Two E-shaped stacks, one fixed and one moving 5 mm, form the magnet of a 24 V DC contactor; this is the sheet they are built from, 14 to a stack, in a fixed and a moving form, 2.8 million of each a year. The centre legs share a coil bore 14.9 x 18.2 mm at its narrowest and 23 mm long, the coil, 37 mm wide, lies between the outer legs, each stack may be 57 mm long and 14.5 thick, and a 3 mm cross pin holds each one 4 mm from its back. With 1030 ampere-turns the open magnet must overcome 5.2 N, and once the current stops 27 N of springs must part the stacks, although the bore lets the legs shift 0.25 mm sideways on each other.

At millions a year the sheet is stamped, and 1 mm DC01 steel makes a 14 mm stack from 14 sheets. The strip must be held to ±0.03 mm, so that a stack is 14.42 mm at most; at ±0.05 it could reach 14.7, which is too thick. Four 2.1 mm holes take rivets and one of 3.1 mm takes the pin.

The centre leg is 18 mm wide and the outer legs 9 each, so the flux has equal area out and back. The centre leg ends in a notch on the fixed sheet and a wedge on the moving one. Each flank runs 6 mm across in 12 mm of height, so 5 mm of stroke opens only about 2.2 mm square to the flank (5 x 6/13.4). That raises the pull at the start, where it is scarcest.

For release, each centre leg is 0.15 mm short, and the wedge is relieved by 0.35 mm a side. Shut, 0.5 mm remains beside each flank, more than the 0.25 mm of shift, so only the outer legs touch.

The model, in CadQuery:

```python
"""Lamination."""

import cadquery as cq

SHEET = 1
CENTRE_LEG, WINDOW, OUTER_LEG, YOKE, E_HEIGHT = 18, 10, 9, 8, 20
VEE, VEE_LAND = 6, 1.5  # the centre legs meet in a V, which pulls 1.6 times as hard across the open gap as flat poles
VEE_SINK = 3  # the V lies behind the outer poles, so that the bobbin's bore guides the armature's leg all through the stroke
RESIDUAL_GAP = 0.15  # each centre leg is so much short, against remanence
E_END = CENTRE_LEG / 2 + WINDOW + OUTER_LEG
RIVET_D, PIN_D, HOLE_PLAY = 2, 3, 0.1
RIVETS = [(side * (E_END - OUTER_LEG / 2), height) for side in (1, -1) for height in (YOKE / 2, E_HEIGHT - YOKE / 2)]


def mirrored(half):
    """The whole outline from its corners (x, y) on the +x side."""
    return half + [(-x, y) for x, y in reversed(half)]


def e_outline():
    """The centre leg ends in a notch."""
    pole, leg = E_HEIGHT - VEE_SINK - RESIDUAL_GAP, CENTRE_LEG / 2
    return mirrored([
        (E_END, 0), (E_END, E_HEIGHT), (E_END - OUTER_LEG, E_HEIGHT), (E_END - OUTER_LEG, YOKE),
        (leg, YOKE), (leg, pole + VEE), (leg - VEE_LAND, pole + VEE), (VEE_LAND, pole - VEE),
    ])


lamination = (
    cq.Workplane("XY")
    .polyline(e_outline()).close()
    .extrude(SHEET)
    .edges("|Z exc <Y").fillet(0.5)
    .edges("|Z and <Y").fillet(1)
    .faces(">Z").workplane(origin=(0, 0, 0))
    .pushPoints(RIVETS).hole(RIVET_D + HOLE_PLAY)
    .faces(">Z").workplane(origin=(0, 0, 0))
    .pushPoints([(0, YOKE / 2)]).hole(PIN_D + HOLE_PLAY)
)

result = lamination
```
